Each landing skid of a 3 kg model helicopter hangs from two spring legs. This part joins a skid to a leg.

- Skid: aluminium tube, 7 mm outside, 1 mm wall. Its axis is the datum and runs 6.5 mm above the ground.
- Leg: flat steel, 16 × 2.5 mm, sloping 53° from the horizontal. Its outer face passes 3 mm from the skid's axis, on the inner side.
- The leg ends 7 mm up the slope from the skid's axis and has a 3.4 mm hole at 15 mm.
- A hard landing pushes the skid up with about 210 N at each leg.
- The skid must neither slide nor turn, yet must come off at the field with a hex key and a small spanner.
- The part must stay clear of the ground.
- 1,200 a year.

One screw can do both jobs: pinch the skid and hold the leg. So the part is a slit ring with two tabs that lie flat on the leg. An M3 screw through tabs and leg first draws the 0.6 mm slit shut, then clamps the stack.

The ring is 11 mm across and 10 mm wide, which leaves 1 mm to the ground and keeps the ring clear of the leg's end. The tabs are 6 mm thick together, which puts their inner face on the leg.

A landing pries the tabs off the leg with 210 × cos 53° = 126 N at 15 mm from the screw, or 1,900 N mm. Even if the two 2.7 mm halves slide on each other, the section beside the hole sees 1,900/16.5 = 115 MPa. 7075 carries that with a wide margin.

It is milled from bar, with 1.6 mm radii where tabs meet ring.

The model, in CadQuery:

```python
"""Skid clamp. Its two tabs lie along x. One screw draws the slit shut, which pinches the skid, and then holds them on the leg, which lies on +y. The skid's axis is z, and x points up the leg's slope."""

import cadquery as cq

CLEAR = {2: 2.1, 2.5: 2.7, 3: 3.2, 4: 4.3}
skid_d = 7
skid_clamp_w, skid_clamp_d, skid_tabs, skid_slit = 10, 11, 6, 0.6
skid_screw_up = 15


def across(d):
    """A cylinder along the screw's axis, as long as the two tabs are thick."""
    return cq.Workplane("XZ", origin=(skid_screw_up, skid_tabs / 2, 0)).circle(d / 2).extrude(skid_tabs)


tabs = cq.Workplane("XY").box(skid_screw_up, skid_tabs, skid_clamp_w, centered=(False, True, True))
slit = cq.Workplane("XY").box(2 * skid_screw_up, skid_slit, skid_clamp_w, centered=(False, True, True))

result = (
    cq.Workplane("XY")
    .cylinder(skid_clamp_w, skid_clamp_d / 2)
    .union(tabs)
    # Rounds the inside corners in which the tabs leave the ring.
    .edges("|Z")
    .edges("<X")
    .fillet(1.6)
    .union(across(skid_clamp_w))
    .cut(cq.Workplane("XY").cylinder(skid_clamp_w, skid_d / 2))
    .cut(slit)
    .cut(across(CLEAR[3]))
)
```
